An operator resets our soft starter's overload trip with a finger, through the front panel. Please design the button that passes the push on to a small switch on the circuit board behind.

Take the panel's front face as datum and measure backwards. The panel is 2.2 mm thick and has a 5.5 mm round hole. The switch's stem is on the same axis, 3.5 mm in diameter, with its end at 12.4 mm; the switch body begins at 21.8 mm. The stem moves 0.3 mm and springs back by itself. Behind the panel a light pipe stands 5.3 mm from the axis. Two side walls of the raised panel are nearer, 3.3 mm from the axis, and run back to 7.2 mm.

The button is put on the stem before the panel is fitted over it, and it must not fall out afterwards, however the unit is held. The cabinet is dry, at up to 40 °C. Quantity: 20,000 a year.

The switch only moves 0.3 mm, so the button stands 1.2 mm out of the panel and is still 0.9 mm proud when pressed.

It slips over the stem with a bore 3.7 mm wide and 4 mm deep. That is a loose fit, quick to assemble by hand, and a shoulder keeps the button in. The shoulder is 6.4 mm across at the foot, wider than the 5.5 mm hole, and ends 0.6 mm behind the panel. If the button slides forward by that much, 3.4 mm of stem is still inside it.

Where it passes through the panel it is about 5.05 mm thick, which leaves some 0.2 mm all round. The shoulder clears the panel's side walls by about as much. The loose bore would let the button lean some 0.6 mm here, so it can touch the hole's edge or a side wall. These then guide it over the 0.3 mm stroke.

A second, narrower bore runs on to 1.5 mm below the top. It keeps the wall near 1.4 mm where the button passes the panel, so the visible end does not sink as it cools.

The button is injection moulded in PC-ABS, which is tough and can be coloured. One stepped core pin forms both bores and no slide is needed.

The model, in build123d:

```python
"""Reset button.

The origin lies on the axis at the button's foot, 16.4 mm behind the panel's front face, and Z points out of the panel.
PANEL_Z and CONTROL_Z are heights above the back of the unit.
"""

from math import radians, tan
from build123d import *

DRAFT = 0.5
PLAY = 0.2
WALL = 2.2
PANEL_Z = 150
BUTTON_D = 5
BOARD_T = 1.6
CONTROL_Z = 123
CONTROL_TOP = CONTROL_Z + BOARD_T
STEM_D = 3.5
STEM_TOP = 13
BUTTON_GRIP = 4
CUT = Mode.SUBTRACT


def peg(d, z, draft=0, on=Plane.XY, mode=Mode.ADD):
    """A circle drawn at z[0] and extruded to z[1], narrowing by the draft."""
    height = abs(z[1] - z[0])
    solid = Solid.make_cone(d / 2, d / 2 - height * tan(radians(draft)), height) if draft else Solid.make_cylinder(d / 2, height)
    add(on.location * Location((0, 0, z[0]), (180 * (z[1] < z[0]), 0, 0)) * solid, mode=mode)


top = PANEL_Z + 1.2 - (CONTROL_TOP + STEM_TOP - BUTTON_GRIP)
with BuildPart() as button:
    peg(BUTTON_D + 0.3, (0, top), DRAFT)
    fillet(button.edges().sort_by(Axis.Z)[-1], 1)
    peg(BUTTON_D + 1.4, (0, top - WALL - 1.8), DRAFT)  # its shoulder stays behind the panel
    peg(STEM_D + PLAY, (0, BUTTON_GRIP), mode=CUT)
    peg(STEM_D + 0.8, (0, 0.4), 45, mode=CUT)
    peg(2.4, (BUTTON_GRIP, top - 1.5), DRAFT, mode=CUT)

result = button.part
```
